- Carries a toggle clamp and its rod guide on a flat fixture plate, so that the rod presses a radiator tank down and inward at 34°.
- Datum: the point of the plate's top plumb below the pivot's foot. That foot lies on the mounting face, 20 mm from the clamp's pivot and square to the slope. There the mounting face must be 98 mm high, falling at 34° toward the tank.
- Clamp base: 67 x 40 mm, from 10 mm behind the pivot, measured along the slope. Four M5 screws, 8 and 46 mm ahead of the pivot and 14.5 mm to either side.
- Rod guide: 15 mm wide, 31 mm to one side, with two M5 screws 27 and 44 mm ahead.
- On the other side, another clamp's base begins 40 mm from the centreline.
- The rod meets the tank 117 mm ahead and 80 mm up, with 130 N.
- Screws come from below, through the 20 mm plate.
- 240 a year, near welding spatter.

One mitre cut through square bar gives both the slope and the height. I use 65 mm C45 bar, faced at both ends and blackened. It stands 107.5 mm high at the back and 63.7 mm at the front, and its sloping face is 65 / cos 34° = 78 mm long, enough for the clamp's 67.

Across, the block reaches 22 mm to one side of the clamp's centreline and 43 mm to the other. The long side carries the rod guide, and the short one leaves 18 mm to the neighbouring clamp.

The rod's reaction tips the block backward with 108 N x 80 mm + 73 N x 131 mm = 18 N m. Two M8 screws from below, 22 mm from the rear edge, hold it with about 0.4 kN each. The six M5 threads are 12 mm deep, square to the slope, and tapped in a jig.

The part in CadQuery (millimetres):

```python
"""Clamp wedge."""

import math
import cadquery as cq


def polar(r, angle, centre=(0, 0)):
    return centre[0] + r * math.cos(math.radians(angle)), centre[1] + r * math.sin(math.radians(angle))


FRAME_TOP = 5
PLATE = 900, 590, 20
PLATE_TOP = FRAME_TOP + PLATE[2]
CORE = (544, 376, 32)
TANK = (56, 384)
TANK_Z = (68, 110)
TANK_ROUND = 12
TANK_X = CORE[0] / 2 + TANK[0]
CLAMP_SCREWS = [(x, y) for x in (8, 46) for y in (-14.5, 14.5)]
ROD_CAP = (16, 12)
ROD_CAP_SQUEEZE = 2
SLANT_ANGLE = 34
WEDGE_X = (-14, 51)
WEDGE_Y = (-22, 43)
ROD_AT = (31, 50)
ROD_TIP = 97
GUIDE_SCREWS = [(27, ROD_AT[0]), (44, ROD_AT[0])]
ROD_POINT = polar(TANK_ROUND, 180 - SLANT_ANGLE, (-TANK_X + TANK_ROUND, TANK_Z[1] - TANK_ROUND))
SLANT_AT = polar(-ROD_AT[1], 90 - SLANT_ANGLE, polar(-ROD_TIP - ROD_CAP[1] + ROD_CAP_SQUEEZE, -SLANT_ANGLE, ROD_POINT))
WEDGE_SCREWS = [(8, -6), (8, 26)]

SLANT = math.radians(SLANT_ANGLE)
WEDGE_FACE = cq.Plane(
    origin=(0, 0, SLANT_AT[1] - PLATE_TOP),
    xDir=(math.cos(SLANT), 0, -math.sin(SLANT)),
    normal=(math.sin(SLANT), 0, math.cos(SLANT)),
)


def wedge_height(x):
    return WEDGE_FACE.origin.z - x * math.tan(SLANT)


back, front = [(x, wedge_height(x)) for x in WEDGE_X]
wedge = (
    cq.Workplane("XZ", origin=(0, WEDGE_Y[1], 0))
    .polyline([(back[0], 0), (front[0], 0), front, back])
    .close()
    .extrude(WEDGE_Y[1] - WEDGE_Y[0])
    .copyWorkplane(cq.Workplane("XY"))
    .pushPoints(WEDGE_SCREWS)
    .circle(8 / 2)
    .cutBlind(18)
    .copyWorkplane(cq.Workplane(WEDGE_FACE))
    .pushPoints(CLAMP_SCREWS + GUIDE_SCREWS)
    .circle(5 / 2)
    .cutBlind(-12)
)

result = wedge
```
